A battery case slides into a rack on shelf rails. One guide on each side keeps it in line and stops its rear end from lifting or dropping while it is pushed in empty. Count on the whole empty weight, 190 N, on one guide.

Datum: the case side, and a point midway between two M4 threads that lie 30 mm apart, one above the other.

The rail takes two horizontal edges, 65 mm apart over all and centred on the datum. Behind each edge 4.5 mm must be free to the case side, over a height of 5 mm. The rack post leaves 9 mm beside the case, screw heads included. Along the rail, 80 mm is free. Indoors; 8,000 a year.

The rail needs two free edges held off the case, and the screws must not stand out. One pressed plate does both. It is 1.5 mm galvanised steel, 59 mm long and 65 mm high, with its outer face 6 mm from the case.

Folded legs at both ends rest on the case. They are 55 mm high, so 5 mm of plate stays free above and below for the rail. Two dimples, 4.5 mm deep, bring the plate down to the case at the screws. Their 11 mm floors take the 8 mm heads, which end 1.4 mm below the outer face. The dimples' 45° sides ease the forming.

Lifting or dropping loads an edge in the plane of the plate, so 190 N gives under 3 MPa: 190 / (49 × 1.5).

A progressive die dimples, pierces, trims and bends the strip; the zinc replaces paint.

The part in OpenSCAD (millimetres):

```openscad
/*
Rail cleat. A plate that stands off the case on two legs and two dimples; its upper and lower lips run in the rail.

The outer face lies on z = 0 and the case side on z = 6, midway between the threads; x runs along the rail, y is vertical.
*/

$fn = 96;

CLEAR = [[3, 3.4], [4, 4.5], [5, 5.5]];
CLEAT_L = 59;
CLEAT_H = 65;
CLEAT_T = 1.5;
CLEAT_RISE = 4.5;
CLEAT_LEG_H = 55;
DIMPLE_D = 11;
CLEAT_PITCH = 30;

eps = 0.01;

dimples = [[0, -CLEAT_PITCH / 2], [0, CLEAT_PITCH / 2]];

// A bend of inner radius t and its leg, with the outer face at x = reach, turned about z.
module flange(t, reach, leg, length, turn = 0) {
    x = reach - 2 * t;
    step = 360 / $fn;
    rotate([0, 0, turn])
        rotate([90, 0, 0])
            linear_extrude(height = length, center = true)
                polygon(concat(
                    [[x - eps, 0]],
                    [for (a = [-90 : step : 0]) [x + 2 * t * cos(a), 2 * t + 2 * t * sin(a)]],
                    [[reach, leg], [reach - t, leg]],
                    [for (a = [0 : -step : -90]) [x + t * cos(a), 2 * t + t * sin(a)]],
                    [[x - eps, t]]
                ));
}

// The flank runs on below z = 0 by eps.
module cone() {
    translate([0, 0, -eps])
        cylinder(h = CLEAT_RISE + eps, r1 = DIMPLE_D / 2 + CLEAT_RISE + eps, r2 = DIMPLE_D / 2);
}

module plate() {
    linear_extrude(height = CLEAT_T)
        offset(r = 2)
            offset(delta = -2)
                square([CLEAT_L - 4 * CLEAT_T, CLEAT_H], center = true);
}

difference() {
    union() {
        plate();
        for (a = [0, 180])
            flange(CLEAT_T, CLEAT_L / 2, CLEAT_T + CLEAT_RISE, CLEAT_LEG_H, turn = a);
        for (p = dimples)
            translate([p.x, p.y, CLEAT_T])
                cone();
    }
    for (p = dimples)
        translate(p) {
            cone();
            // holes
            translate([0, 0, CLEAT_RISE - CLEAT_T])
                cylinder(h = 3 * CLEAT_T, d = lookup(4, CLEAR));
        }
}
```
